Please design the visible housing of a miniature directional microphone. Measure from its rear edge, which sits on a plastic boss 13.2 mm across; the housing shouldn't overhang it.

A brass base reaches in from behind: an 11 x 0.5 mm external thread from 0.2 to 2.4 mm, then posts 9.3 mm across up to 3.7 mm. They push the capsule forwards, 9.7 mm across and 4.5 mm long, with a 0.2 mm mesh disc of the same diameter in front of it. Your part has to hold both against that push and leave the front open to sound. Sound must also get in from the sides, all round, between the thread's end and the capsule's back.

It is grounded through the base as a screen against hum, gets knocked against music stands, and meets breath and sweat. Yearly need: 20,000.

Screening, a fine thread and knocks all ask for metal. Brass turns easily, and black paint, masked off the thread, protects the outside and keeps the ground contact.

The outside is 13 mm, just inside the boss, and 9 mm long. That leaves 1 mm of wall round the thread. The bore narrows from 10.5 mm to 9.9 mm by a cone, which leads the capsule in with 0.1 mm of play all round. At the front a lip, 0.6 mm thick with a 9 mm opening, holds the mesh; capsule and mesh end exactly at it, at 8.4 mm.

The side entries are four slots, 0.6 mm high, from 2.7 to 3.3 mm. That is above the base's thread and below the capsule. A 16 mm saw cuts each one from outside, so they need no special tool. Webs about 2.5 mm wide at the surface stay between them and carry the front.

CAD program (CadQuery, mm):

```python
"""Capsule case."""

import cadquery as cq

CASE_D, CASE_H, CASE_MOUTH = 13, 9, 9
CASE_THREAD, CASE_PITCH, CASE_THREAD_L = 11, 0.5, 3  # a short tube thread that runs out in the slots
CASE_BORE, CASE_STEP, CASE_LIP = 9.9, 4.5, 0.6
SLOT_COUNT, SLOT_Z, SLOT_W, SLOT_R, SLOT_AT = 4, 2.7, 0.6, 8, 12.5
CASE_OUTLINE = ((CASE_D - 0.4, 0), (CASE_D, 0.2), (CASE_D, CASE_H - 0.3), (CASE_D - 0.6, CASE_H))
CASE_INSIDE = ((CASE_THREAD - CASE_PITCH, CASE_STEP - 0.8), (CASE_BORE, CASE_STEP), (CASE_BORE, CASE_H - CASE_LIP), (CASE_MOUTH, CASE_H - CASE_LIP))


def turned(*profile):
    """A solid about z through (diameter, z) points."""
    return (
        cq.Workplane("XZ")
        .polyline([(d / 2, z) for d, z in profile])
        .close()
        .revolve(360, (0, 0, 0), (0, 1, 0))
    )


case = turned((CASE_THREAD, 0), *CASE_OUTLINE, (CASE_MOUTH, CASE_H), *CASE_INSIDE[::-1], (CASE_THREAD - CASE_PITCH, CASE_THREAD_L), (CASE_THREAD, CASE_THREAD_L))

# rear sound entries
slots = (
    cq.Workplane("XY", origin=(0, 0, SLOT_Z))
    .polarArray(SLOT_AT, 0, 360, SLOT_COUNT)
    .circle(SLOT_R)
    .extrude(SLOT_W)
)

result = case.cut(slots)
```
